- Presses one end of a thin flexing hinge leaf against an aluminium lever, so that the leaf bends only beyond the seat.
- Datum: the seat's centre. The seat is 38 mm wide and 12.5 mm high; the leaf on it is 0.3 mm thick and covers it all.
- The lever has two M4 threads on the seat's middle line, 11 mm to each side of the centre.
- A second such seat lies 13.5 mm away, centre to centre, and the two clamps may not touch.
- The leaf pulls or pushes with up to 270 N in its own plane and must not slip.
- Cold and sometimes damp: -35 to 30 °C, with thawing.
- Quantity: 300 a year.

This is a flat bar that must stay flat under two screws. I laser cut it from 3 mm stainless 304, which will not rust when the chamber thaws.

It covers the whole seat, 38 x 12.5 mm. A lower one would let the leaf lift before the seat's edge and lengthen the part that bends. At this height 1 mm stays free to the clamp on the next seat.

The two holes are 4.5 mm, 22 mm apart, for M4 screws. With 1 kN in each screw and friction of 0.15, one face of the leaf alone holds 2 x 1,000 x 0.15 = 300 N, more than the load. The holes therefore need not locate the leaf.

Corners are rounded to 2 mm, and the piece is tumbled so that no burr marks the leaf.

CAD program (CadQuery, mm):

```python
"""Leaf clamp."""

import cadquery as cq

CLEAR = {3: 3.4, 4: 4.5, 5: 5.5, 6: 6.6, 8: 9}

PLATE = 3.04
LEAF_GRIP = 12.5
LEAF_W = 38
LEAF_SCREW_Y = 11

clamp = (
    cq.Workplane("XY")
    .rect(LEAF_W, LEAF_GRIP)
    .extrude(PLATE)
    .edges("|Z")
    .fillet(2)
    .faces(">Z")
    .workplane(origin=(0, 0, PLATE))
    .pushPoints([(-LEAF_SCREW_Y, 0), (LEAF_SCREW_Y, 0)])
    .hole(CLEAR[4])
)

result = clamp
```
